- Draws air through a car radiator: at least 1,000 m³/h at 2,400 rpm. May reach 2,800 rpm. Turns anticlockwise, seen from the radiator.
- Distances are from the core's face, along the axis.
- Turns in a round throat that starts at a step at 34.5 mm, 312 mm across, and narrows to 310.4 mm at 58 mm. Fixed struts begin at 70 mm.
- Motor: 28 mm nose from 42 mm, 78 mm case from 48 mm, fixing ears from 64 mm outside the case.
- Driven through a steel insert, 26 mm across, from 27 to 35 mm, with seven round notches of 2 mm radius. A nut and the shaft's shoulder clamp the insert's bare faces.
- Torque: 1.3 N m when starting.
- Balance G6.3, corrected on each wheel.
- -30 to 100 °C; 200,000 a year.

Heat and constant spinning call for PA6-GF30, injection moulded round the insert, whose notches carry the torque.

Seven blades each span at most 43.5° of their 51.4° pitch. They don't overlap along the axis, so the mould opens without slides. Measured along the axis, the blades are 3 mm thick in the middle and 1.2 mm at the edges. They end 15 mm before the struts.

A ring joins their tips. It is 303 mm across and runs about 4 mm clear of the throat; a 313 mm lip in front of the step hinders backflow. At 2,800 rpm the ring moves at 44 m/s, which gives 1,360 x 44² = 2.6 MPa.

The hub is a 124 mm cup whose 3 mm wall thins to 2 mm at the open rim, and the motor's front sits inside it. Fourteen 2 mm ribs stiffen the cup without a thick section. They stay clear of the motor, and any of them can take a balance clip.

The model, in CadQuery:

```python
"""Impeller. It turns about z, which points away from the radiator; z = 0 lies 18 mm behind the core's face."""

from math import cos, radians, sin, tan
import cadquery as cq

RIB_DRAFT = 0.6
BLADES, BLADE_Z, BLADE_RISE, BLADE_EDGE, BLADE_T, CAMBER = 7, 15, 21, 1.2, 3, 0.35
BLADE_ROWS = [(60.8, -16, 22), (68, -13.5, 28.5), (80, -10, 33.5), (96, -7.5, 33.5), (112, -8, 29.5), (131, -10.5, 22), (150.3, -15, 12)]  # radius, leading and trailing angle
RING_R, RING_T, RING_Z, RING_LIP_R, RING_LIP_Z, FAN_PARTING = 149, 2.6, 38, 156.5, 11, 14
HUB_R, HUB_Z, HUB_TOP, HUB_T, HUB_RIBS, HUB_RIB_T, HUB_BOSS_R = 62, 7, 40, 3, 14, 2, 15.5
INSERT_D, INSERT_Z, INSERT_L, INSERT_NOTCH_R, INSERT_BARE_D = 26, 9, 8, 2, 16  # moulded in; the nut clamps it on the shaft's shoulder
MOTOR_R = 39


def slope(angle):
    return tan(radians(angle))


def polar(r, angle):
    return r * cos(radians(angle)), r * sin(radians(angle))


def turned(profile):
    """A profile of (r, z) revolved about z."""
    return cq.Workplane("XZ").polyline(profile).close().revolve(360, (0, 0, 0), (0, 1, 0))


def around(body, count):
    """Copies of a body, spread evenly about z."""
    return cq.Workplane().newObject([body.val().rotate((0, 0, 0), (0, 0, 1), 360 * k / count) for k in range(count)])


def blade_sheet(thickness, ahead=0, behind=0):
    """The blade's cambered middle sheet, raised by a share of its thickness and run on past its edges."""
    steps = [-ahead + (1 + ahead + behind) * k / 8 for k in range(9)]
    height = lambda u: BLADE_Z + BLADE_RISE * u * (1 - CAMBER + CAMBER * u) + thickness * (BLADE_EDGE + (BLADE_T - BLADE_EDGE) * 4 * u * (1 - u))
    grid = [[cq.Vector(*polar(r, lead + (trail - lead) * u), height(u)) for u in steps] for r, lead, trail in BLADE_ROWS]
    return cq.Face.makeSplineApprox(grid, tol=0.001, maxDeg=5)


def blade():
    upper, lower = blade_sheet(0.5), blade_sheet(-0.5)
    rims = [cq.Face.makeRuledSurface(a, b) for a, b in zip(upper.Edges(), lower.Edges())]
    return cq.Workplane(obj=cq.Solid.makeSolid(cq.Shell.makeShell([upper, lower, *rims])).fix())


def under_blade():
    """The room under one blade, which the core fills."""
    lean = cq.Vector(*polar(slope(7), 90 + BLADE_ROWS[4][2]), -1) * (BLADE_RISE + 4)
    above = cq.Workplane(origin=(0, 0, FAN_PARTING)).circle(RING_LIP_R).extrude(HUB_TOP - FAN_PARTING)
    return cq.Workplane(obj=cq.Solid.extrudeLinear(blade_sheet(0, 0.09, 0.02), lean)).intersect(above)


def insert_body():
    """The hub insert without its bore; the plastic keys into its notches."""
    plan = cq.Workplane(origin=(0, 0, INSERT_Z))
    notches = plan.polarArray(INSERT_D / 2, 0, 360, BLADES).circle(INSERT_NOTCH_R).extrude(INSERT_L)
    return plan.circle(INSERT_D / 2).extrude(INSERT_L).cut(notches).edges("|Z").fillet(0.8)


def hub_and_ring():
    r, top, bare = HUB_R - HUB_T, HUB_Z + HUB_T, INSERT_BARE_D / 2
    back, boss = INSERT_Z + INSERT_L, 2 * INSERT_Z + INSERT_L - HUB_Z
    hub = turned([(0, HUB_Z), (HUB_R - 0.2, HUB_Z), (HUB_R, FAN_PARTING), (HUB_R - 0.4, HUB_TOP), (r + 0.6, HUB_TOP), (r, top), (0, top)])
    hub = hub.faces("+Z").faces("<Z").edges("%CIRCLE").fillet(2.5)
    hub = hub.faces("<Z").edges("%CIRCLE").fillet(5.5)
    lip = RING_LIP_Z + 2
    ring = turned([(RING_R + 2.5, RING_LIP_Z), (RING_LIP_R, RING_LIP_Z), (RING_LIP_R, lip), (RING_R + RING_T + 1, lip), (RING_R + RING_T, lip + 1.5),
                   (RING_R + RING_T - 0.3, RING_Z), (RING_R + 0.3, RING_Z), (RING_R, FAN_PARTING), (RING_R + 0.8, RING_LIP_Z + 1)])
    hub = hub.union(turned([(0, top), (HUB_BOSS_R, top), (HUB_BOSS_R - 0.2, boss), (0, boss)]))

    x0, x1 = HUB_BOSS_R - 1, r + 1.5
    web = (
        cq.Workplane(origin=(0, 0, top))
        .moveTo((x0 + x1) / 2, 0)
        .rect(x1 - x0, HUB_RIB_T)
        .extrude(HUB_TOP - 2 - top, taper=RIB_DRAFT)
    )
    side = (
        cq.Workplane("XZ")
        .polyline([(0, top), (r, top), (HUB_R, top + 4), (HUB_R, HUB_TOP - 3), (r - 5, HUB_TOP - 3), (MOTOR_R + 4, top + 7), (0, top + 7)])
        .close()
        .extrude(2, both=True)
    )
    hub = hub.union(around(web.intersect(side), HUB_RIBS))
    hub = hub.cut(turned([(0, HUB_Z), (bare + 0.3, HUB_Z), (bare, INSERT_Z), (bare, back), (bare + 0.3, boss), (0, boss)]))
    return hub.cut(insert_body()).union(ring)


def air_way():
    """The ring-shaped room under the blades, drafted for the core."""
    return turned([(HUB_R + 0.3, FAN_PARTING), (RING_R - 0.4, FAN_PARTING), (RING_R - 0.7, RING_Z), (HUB_R + 0.6, RING_Z)])


impeller = hub_and_ring().union(around(blade(), BLADES))
impeller = impeller.union(around(under_blade().cut(air_way()), BLADES))  # turns the draft of hub and ring round under each blade

result = impeller
```
